An intermediate gear in a robot's wrist turns on a ball bearing, and this piece carries that bearing on a housing boss. From the boss's face, the housing has a 25 mm hole, 20 mm deep, with an M8 thread going on from its floor. A loose spacer fills the first 8 mm above the face, and the bearing's inner ring (25 mm bore, shoulder 33 mm across) follows from 8 to 23 mm. A cover closes the room 31.8 mm above the face. The gear loads the bearing with up to 1 kN sideways, in oil, and must run true to keep its tooth play. 400 a year.

One M8 screw has to hold pin, ring and spacer, so the pin is hollow and acts as its own clamp. It is turned from 42CrMo4 and ground to 24.99 mm, which leaves 0.01 mm in hole and bearing and keeps the gear true. At 1 kN, 15.5 mm above the face, the bending is only about 10 MPa; the bearing's bore sets the diameter.

A collar, 32 mm across and 4 mm thick, bears on the inner ring alone and stays inside its 33 mm shoulder. The shank is 42 mm long and ends 1 mm short of the hole's floor. The screw's force therefore goes through ring and spacer into the boss. A counterbore of 15 mm, 9 deep, sinks the screw's head into the collar, so the highest point is 27 mm above the face, 4.8 mm clear of the cover.

CAD program (FreeCAD, mm):

```python
"""Idler pin, collar up; the boss's face lies at z = 141."""

import FreeCAD as App
import Part
from FreeCAD import Vector

IDLER_END = 164
IDLER_FLOOR, IDLER_SCREW_Y = 121, 159

# (radius, z)
IDLER_PIN = [
    (4.5, IDLER_FLOOR + 1),
    (12.495 - 1, IDLER_FLOOR + 1),
    (12.495, IDLER_FLOOR + 1 + 1),
    (12.495, IDLER_END),
    (16, IDLER_END),
    (16, IDLER_END + 4 - 0.5),
    (16 - 0.5, IDLER_END + 4),
    (7.5, IDLER_END + 4),
    (7.5, IDLER_SCREW_Y),
    (4.5, IDLER_SCREW_Y),
]


def turned(profile):
    points = [Vector(r, 0, z) for r, z in profile]
    face = Part.Face(Part.makePolygon(points + [points[0]]))
    return face.revolve(Vector(0, 0, 0), Vector(0, 0, 1), 360)


result = turned(IDLER_PIN)
Part.show(result)
```
